- Job: keeps a 3.3 kg battery pack down in its tray when a patrol robot bounces off a kerb.
- The pack is 165 mm wide and 240 long. The tray's side lips, about 18 mm high, already hold it sideways.
- At both ends the tray has a flat ear, 50 mm wide, 3.5 mm above the pack's top, with an M4 thread 135 mm from the pack's middle. The ears end 145 mm from the middle.
- A 5 mm foam pad, 220 mm long and centred, fills the space between pack and strap.
- Terminals stand on the pack from 38 mm to one side of its centre line.
- Load: the drop itself presses the pack into the tray. For the rebound, allow a net 65 N upward, twice the pack's weight.
- Dry, inside the tub. It is taken off to change a pack. 50 a year.

Both ears lie at one height, so a flat bar across the pack is enough and needs no bend. It is 290 mm long, to the ears' ends, and 30 wide, which leaves 23 mm to the terminals.

The rebound spread along the pad's 220 mm, midway in the 270 mm between screws, gives 65 × (2 × 270 - 220) / 8 = 2.6 N m. In 2.28 mm 5052 that is 100 MPa. In 1.52 mm it would be 225 MPa, past yield.

The strap is springy: with its ends free to tilt it would bow about 9.5 mm under that load. I accept this, because the pack then still stands inside the 18 mm lips and drops back. The blank is laser-cut and tumbled, with 5 mm corners, as hands reach past it. Two 4.5 mm holes take the screws.

The model, in FreeCAD:

```python
"""Battery strap."""

import FreeCAD as App
import Part
from FreeCAD import Vector

WALL = 2.28
CLEAR = {2.5: 2.9, 3: 3.4, 4: 4.5, 5: 5.5, 6: 6.6, 8: 9, 12: 12.5}
PACK = (165, 240, 100)
STRAP_W = 30
STRAP_SCREW = PACK[1] / 2 + 15


def holes(shape, diameter, spots, depth):
    """Holes at these spots, along their z axes."""
    tools = [Part.makeCylinder(diameter / 2, depth + 2, Vector(x, y, -1)) for x, y in spots]
    return shape.cut(tools)


length = 2 * STRAP_SCREW + 20
strap = Part.makeBox(STRAP_W, length, WALL, Vector(-STRAP_W / 2, -length / 2, 0))
strap = strap.makeFillet(5, [e for e in strap.Edges if e.BoundBox.ZLength > WALL / 2])
strap = holes(strap, CLEAR[4], [(0, end * STRAP_SCREW) for end in (-1, 1)], WALL)

result = strap
Part.show(result)
```
